- Turns the holder of a thread gauge and lets it slide 15 mm back.
- z runs from the robot's flange toward the gauge's tip.
- Coupling hub: z 159 to 167, bore Ø8 with flats 7 apart. Behind it are the coupling's cross disc, z 152 to 159 with a Ø9 bore, and the end of the motor's shaft at z 152.
- Two 12 × 28 × 8 bearings, at z 172 to 180 and 214 to 222. Their outer rings bear on a web between them. A 12 × 1 circlip is at hand.
- Holder: a round shank guided by a land of Ø12.95, rear end at z 262 when at rest. A Ø4 cross pin at z 285 drives it.
- A return spring, Ø11.5 and 34 long, sits behind the holder.
- A ring with a Ø22.3 bore slides round the outside with the pin.
- A fixed bush starts at z 315.
- 600 rpm; 0.95 N m at peak; thrust both ways.
- 400 a year.

One bar of 42CrMo4 becomes shaft and guide tube together, which saves a joint and keeps both on one axis. It is turned, then the slot and flats are milled.

The rear end is Ø8 with flats 6.8 apart, 0.2 less than the coupling's. Both bearings sit on a Ø12 journal. A Ø16 shoulder backs the front one and a circlip groove the rear one, so the web between them holds the spindle both ways.

In front the barrel is Ø21.9 with a Ø13 bore, 66 mm deep. Its floor at z 228 is the spring's seat. The slot is 4.3 wide and 19 long, so the Ø4 pin travels 15 mm.

The slot is 0.3 wider than the pin, so under torque the pin stands 0.8° askew and bears on the outer edge of each wall. At peak it presses there with 0.95 N m / 21.5 mm = 44 N. Until that edge has worn in, the round pin touches it almost at a point, so wear decides the steel.

The model, in CadQuery:

```python
"""Spindle."""

import cadquery as cq

GUIDE_D = 13
SPINDLE_BEARINGS, SPINDLE_D, SPINDLE_Z, SPRING_SEAT, CROSS_PIN_Z, FLOAT = (172, 214), 22, (153, 294), 228, 285, 15


def broken(profile):
    """A turned profile of (diameter, z) as (radius, z); a third size chamfers that corner."""
    points, out = [cq.Vector(p[0] / 2, p[1]) for p in profile], []
    for k, p in enumerate(points):
        near = (points[k - 1], points[(k + 1) % len(points)])
        out += [p + (q - p).normalized() * profile[k][2] for q in near] if len(profile[k]) > 2 else [p]
    return [(p.x, p.y) for p in out]


def turn(profile):
    return cq.Workplane("XZ").polyline(broken(profile)).close().revolve(360, (0, 0, 0), (0, 1, 0))


COUPLING_Z, SPINDLE_FLATS = (144, 152, 159, 167), 6.8  # the coupling's clamp hub, cross disc and driven hub


def spindle_profile():
    z0, z1 = SPINDLE_Z
    upper, lower = SPINDLE_BEARINGS
    return [(0, z0), (8, z0, 0.5), (8, upper - 4), (12, upper - 4, 0.5), (12, upper - 1.1), (11.5, upper - 1.1), (11.5, upper), (12, upper), (12, lower + 8), (16, lower + 8), (16, lower + 10), (SPINDLE_D - 0.1, lower + 10, 0.5),
            (SPINDLE_D - 0.1, z1, 0.5), (GUIDE_D, z1), (GUIDE_D, SPRING_SEAT), (0, SPRING_SEAT)]


spindle_slot = (
    cq.Workplane("YZ")
    .center(0, CROSS_PIN_Z - FLOAT / 2)
    .slot2D(FLOAT - 0.3 + 4.3, 4.3, 90)
    .extrude(SPINDLE_D, both=True)
)

flats = (
    cq.Workplane("XY", origin=(0, 0, SPINDLE_Z[0]))
    .pushPoints([(side * (SPINDLE_FLATS / 2 + 1), 0) for side in (1, -1)])
    .box(2, 8, COUPLING_Z[3] - SPINDLE_Z[0], centered=(True, True, False))
)

result = turn(spindle_profile()).cut(spindle_slot).cut(flats)
```
